- Holds a removable louvre insert over a shaft opening up to 160 mm across; covers a 240 mm square mark.
- Datum: opening centre on the wall, z into the room; mm.
- Insert: 214.5 x 219.2 at z 18, narrowing 2° per side toward the wall; back at z 2.3; face cylindrical, R 872.6, crown z 17 at mid-height.
- Its catches, both sides: 8 wide at y 78.5, 55, -62.5, -86, or turned over; barbs reach x 108 at z 2.7, with backs sloping 60°, and end at z 0.8.
- Wall screws: ST4.2 pan heads, 202 x 206 centres, tops at z 4.5 maximum.
- Flange behind: plate 170 square, 0.8 thick, M5 screws on 134 square.
- Hangs on 6 mm shop pegs, single or 40 apart; the hanger comes off by hand.
- Hand push on insert: 75 N.
- Steam, 0 to 60 °C; 100,000 a year.

The frame must grip the insert, leave room for the screw heads and lie flat on the wall. ABS moulds accurately and softens only well above 60 °C, and the volume pays for an injection mould.

The outline is 250 mm square, with a border cored from behind to 1.8 mm walls. The pocket leaves 0.5 mm at each side of the insert and 0.4 mm at top and bottom; twelve ribs centre it to 0.1 mm. A ledge at z 2.3 takes the hand push.

Catches at 78.5 and 86 mm share one 18 mm window, as do those at 55 and 62.5 mm, so eight windows serve the insert either way up. They open toward the wall, so the core forms them without slides.

Screw seats at z 1.4 keep the 3.1 mm heads down to z 4.5. A 1 mm hollow behind the floor takes the flange plate. The peg tab hangs on a 0.8 mm web that breaks by hand.

The part in FreeCAD (millimetres):

```python
"""Frame."""

import math

import FreeCAD as App
import Part
from FreeCAD import Vector

SIZE = 250
DEPTH, EDGE_DEPTH = 17, 8  # of the curved face, at mid-height and at top and bottom
CROWN_R = ((SIZE / 2) ** 2 + (DEPTH - EDGE_DEPTH) ** 2) / (2 * (DEPTH - EDGE_DEPTH))
EDGE_R = 0.5
WALL, INSIDE_R = 1.8, 0.5
DRAFT = 2
SHUT_DRAFT = 3
POCKET_W, POCKET_H = 215.5, 220
SEAT_Z = 2.3  # ledge that stops the insert
LEDGE_W, LEDGE_H = 207, 213  # inside the ledge
STEP, STEP_R = 187, 5
STEP_RISE, STEP_DRAFT = 1, 35  # hollow behind, for a duct flange
OPENING, BETWEEN_LANDS = 177, 116
FLANGE_HOLE_D, FLANGE_PITCH = 5.5, 134
GATE_PAD_W = 8  # pads on the back of the step, which take the gates
SCREW_D, RECESS_D = 5, 9.6  # for ISO 7049 ST4.2 pan-head wall screws; countersunk heads have room too
RECESS_Z = 1.4
SCREW_INNER = (98, 98.5)
SCREW_OUTER = (101, 103)  # the holes run out as slots to fixing centres of 202 x 206
TAB_Y, TAB_RIM = 142.5, 6.8
PEG_SLOT_W, PEG_SLOT_H, PEG_NOTCH_D = 56, 12.5, 13
NECK_W = 19.5
TAB_T = WALL
BREAK_T, BREAK_W, BREAK_ANGLE = 0.8, 0.5, 30  # web that the notch leaves at the foot of the skirt
SIDE_GAP = 0.5
INSERT_W = POCKET_W - 2 * SIDE_GAP
BARB_Z = 2.5
BARB_LAND = 0.2
HOLD_ANGLE = 60
CATCH = 0.8  # how far a free barb reaches behind its window's edge
PRELOAD = 0.2  # the arms are drawn free: the edges keep them bent so far, which draws the insert onto its seat
WINDOW_Y, WINDOW_W, WINDOW_L = (-82, -59, 59, 82), 18, 6
WINDOW_Z = BARB_Z + BARB_LAND + (CATCH - PRELOAD) / math.tan(math.radians(HOLD_ANGLE))
GUIDE_Y, GUIDE_PLAY = (-99, -70.5, -44, 44, 70.5, 99), 0.1
GUIDE_W, GUIDE_H, GUIDE_DRAFT = 2.4, 7, 6
TOP = DEPTH + 1  # the pocket and the insert have their sizes at this height, clear of the face


def from_front(tool, z=TOP):
    """Turn a tool that is drawn upward from z = 0, so that it goes from height z toward the wall."""
    return tool.rotated(Vector(0, 0, 0), Vector(0, 1, 0), 180).translated(Vector(0, 0, z))


def crown(below=0):
    """The cylinder of the curved face, or one that lies so far below it."""
    return Part.makeCylinder(CROWN_R - below, 2 * SIZE, Vector(SIZE, 0, DEPTH - CROWN_R), Vector(-1, 0, 0))


def side_x(width, z):
    """Where the drafted side of the pocket or the insert lies at height z."""
    return width / 2 - (TOP - z) * math.tan(math.radians(DRAFT))


def both_sides(x, heights):
    return [(side * x, y) for side in (-1, 1) for y in heights]


def inset(rise, draft):
    """How far a drafted face leans in over its rise."""
    return rise * math.tan(math.radians(draft))


def drafted_rect(width, height, rise, draft):
    """A centred block with sharp corners that narrows upward from z = 0."""
    x, y, d = width / 2, height / 2, inset(rise, draft)
    wedge = Part.makeWedge(-x, 0, -y, d - y, d - x, x, rise, y, y - d, x - d)
    return wedge.rotated(Vector(0, 0, 0), Vector(1, 0, 0), 90)


def drafted_round(corners, rise, draft):
    """A solid with round corners that narrows upward from z = 0.

    The corners go counterclockwise, each as x and y of its centre, radius, start angle and sweep.
    An inward corner has no radius and a negative sweep.
    """

    def slope(x, y, radius, angle):
        out = Vector(math.cos(math.radians(angle)), math.sin(math.radians(angle)), 0)
        foot = Vector(x, y, 0) + out * radius
        return Part.makeLine(foot, foot - out * inset(rise, draft) + Vector(0, 0, rise))

    flanks = []
    for corner, following in zip(corners, corners[1:] + corners[:1]):
        x, y, radius, start, sweep = corner
        flanks.append(slope(x, y, radius, start).revolve(Vector(x, y, 0), Vector(0, 0, 1), sweep))
        end = slope(x, y, radius, start + sweep)
        run = slope(*following[:4]).Vertexes[0].Point - end.Vertexes[0].Point
        if run.Length > 1e-6:
            flanks.append(end.extrude(run))
    caps = []
    for z in (0, rise):
        rim = [
            edge
            for flank in flanks
            for edge in flank.Edges
            if not edge.Degenerated and all(abs(vertex.Z - z) < 1e-6 for vertex in edge.Vertexes)
        ]
        caps.append(Part.Face(Part.Wire(rim)))
    skin = Part.makeCompound(flanks + caps)
    skin.sewShape()
    return Part.makeSolid(skin.Shells[0])


def rounded_rect(width, height, radius):
    """The corners of a centred rectangle."""
    x, y = width / 2 - radius, height / 2 - radius
    return [(x, -y, radius, -90, 90), (x, y, radius, 0, 90), (-x, y, radius, 90, 90), (-x, -y, radius, 180, 90)]


def screw_slots(width, rise, draft):
    """The four fixing slots."""
    (x0, y0), (x1, y1) = SCREW_INNER, SCREW_OUTER
    slots = []
    for i, j in ((1, 1), (-1, 1), (-1, -1), (1, -1)):
        angle = math.degrees(math.atan2(j * (y1 - y0), i * (x1 - x0)))
        ends = [
            (i * x1, j * y1, width / 2, angle - 90, 180),
            (i * x0, j * y0, width / 2, angle + 90, 180),
        ]
        slots.append(drafted_round(ends, rise, draft))
    return slots


def frame_hollows():
    """All that is cored out of the frame from behind."""
    # Channel behind the border
    pocket_wall = drafted_round(rounded_rect(POCKET_W + 2 * WALL, POCKET_H + 2 * WALL, WALL), TOP + 1, DRAFT)
    channel = drafted_round(rounded_rect(SIZE - 2 * WALL, SIZE - 2 * WALL, WALL / 2), TOP, DRAFT)
    channel = channel.common(crown(WALL)).cut(from_front(pocket_wall))
    channel = channel.makeFillet(INSIDE_R, [e for e in channel.Edges if e.BoundBox.ZMin > WALL])
    # Back of the step, less a gate pad in the middle of each side
    # The pads are the ends of two crossed bars, whose middle falls in the air opening
    step_hollow = drafted_round(rounded_rect(STEP - WALL, STEP - WALL, STEP_R - WALL / 2), STEP_RISE, STEP_DRAFT)
    spread = 2 * inset(STEP_RISE, STEP_DRAFT)
    bar_w, bar_l = GATE_PAD_W + spread, STEP + spread
    for width, height in ((bar_l, bar_w), (bar_w, bar_l)):
        step_hollow = step_hollow.cut(from_front(drafted_rect(width, height, STEP_RISE, STEP_DRAFT), STEP_RISE))
    # Catch windows through the foot of the pocket wall
    windows = [
        drafted_rect(WINDOW_L, WINDOW_W, WINDOW_Z, SHUT_DRAFT).translated(Vector(x, y, 0))
        for x, y in both_sides(POCKET_W / 2, WINDOW_Y)
    ]
    return [channel, step_hollow] + windows


# Border with its curved face
frame = drafted_rect(SIZE, SIZE, TOP, DRAFT).common(crown())
frame = frame.makeFillet(EDGE_R, [e for e in frame.Edges if e.CenterOfMass.z > WALL])

# Pocket
frame = frame.cut(from_front(drafted_rect(POCKET_W, POCKET_H, TOP - SEAT_Z, DRAFT)))

# Guide ribs, which rise out of the side walls toward the seat
frame = frame.fuse(
    [
        drafted_rect(GUIDE_W, GUIDE_W, GUIDE_H, GUIDE_DRAFT).translated(Vector(x, y, SEAT_Z))
        for x, y in both_sides(side_x(INSERT_W, SEAT_Z) + GUIDE_PLAY + GUIDE_W / 2, GUIDE_Y)
    ]
)

# Floor inside the ledge, and its step
frame = frame.cut(from_front(drafted_rect(LEDGE_W, LEDGE_H, SEAT_Z - WALL, STEP_DRAFT), SEAT_Z))
frame = frame.fuse(
    drafted_round(rounded_rect(STEP, STEP, STEP_R), STEP_RISE, STEP_DRAFT).translated(Vector(0, 0, WALL))
)
frame = frame.cut(frame_hollows())

# Air opening and the flange holes in its corner lands
step_top = WALL + STEP_RISE
hole_r = FLANGE_HOLE_D / 2
openings = [
    drafted_rect(OPENING, BETWEEN_LANDS, step_top, DRAFT),
    drafted_rect(BETWEEN_LANDS, OPENING, step_top, DRAFT),
]
for x, y in both_sides(FLANGE_PITCH / 2, (-FLANGE_PITCH / 2, FLANGE_PITCH / 2)):
    openings.append(Part.makeCone(hole_r, hole_r - inset(step_top, DRAFT), step_top, Vector(x, y, 0)))
for opening in openings:
    frame = frame.cut(from_front(opening, step_top))

# Fixing slots, recessed for the screw heads
frame = frame.cut([from_front(slot, SEAT_Z) for slot in screw_slots(SCREW_D, SEAT_Z, DRAFT)])
frame = frame.cut([from_front(slot, SEAT_Z) for slot in screw_slots(RECESS_D, SEAT_Z - RECESS_Z, STEP_DRAFT)])

# Hanging tab on its neck
neck_l = TAB_Y - SIZE / 2
frame = frame.fuse(
    drafted_rect(NECK_W, neck_l, TAB_T, DRAFT).translated(Vector(0, (SIZE - WALL) / 2 + neck_l / 2, 0))
)
end_x = (PEG_SLOT_W - PEG_SLOT_H) / 2
end_r = PEG_SLOT_H / 2 + TAB_RIM
notch_r = PEG_NOTCH_D / 2 + TAB_RIM
notch_x = math.sqrt(notch_r**2 - TAB_RIM**2)  # where the rim of the notch meets that of the slot
notch_y = TAB_Y + PEG_SLOT_H / 2
rim_angle = math.degrees(math.atan2(TAB_RIM, notch_x))
tab = drafted_round(
    [
        (end_x, TAB_Y, end_r, -90, 180),
        (notch_x, TAB_Y + end_r, 0, 90, rim_angle - 90),
        (0, notch_y, notch_r, rim_angle, 180 - 2 * rim_angle),
        (-notch_x, TAB_Y + end_r, 0, 180 - rim_angle, rim_angle - 90),
        (-end_x, TAB_Y, end_r, 90, 180),
    ],
    TAB_T,
    DRAFT,
)
frame = frame.fuse(tab)
peg_slot = drafted_round(
    [(end_x, TAB_Y, PEG_SLOT_H / 2, -90, 180), (-end_x, TAB_Y, PEG_SLOT_H / 2, 90, 180)], TAB_T, DRAFT
)
peg_notch = Part.makeCone(PEG_NOTCH_D / 2, PEG_NOTCH_D / 2 - inset(TAB_T, DRAFT), TAB_T)
# The seam of the notch is turned into the slot
peg_notch = peg_notch.rotated(Vector(0, 0, 0), Vector(0, 0, 1), -90).translated(Vector(0, notch_y, 0))
for tool in (peg_slot, peg_notch):
    frame = frame.cut(from_front(tool, TAB_T))

# Break-off notch across the neck, flush with the skirt
foot, top = (SIZE / 2 - z * math.tan(math.radians(DRAFT)) for z in (BREAK_T, TAB_T))
flank = (TAB_T - BREAK_T) * math.tan(math.radians(BREAK_ANGLE))
profile = Part.makePolygon(
    [
        Vector(-NECK_W, foot, BREAK_T),
        Vector(-NECK_W, foot + BREAK_W, BREAK_T),
        Vector(-NECK_W, foot + BREAK_W + flank, TAB_T),
        Vector(-NECK_W, top, TAB_T),
        Vector(-NECK_W, foot, BREAK_T),
    ]
)
frame = frame.cut(Part.Face(profile).extrude(Vector(2 * NECK_W, 0, 0)))

result = frame.removeSplitter()
Part.show(result)
```
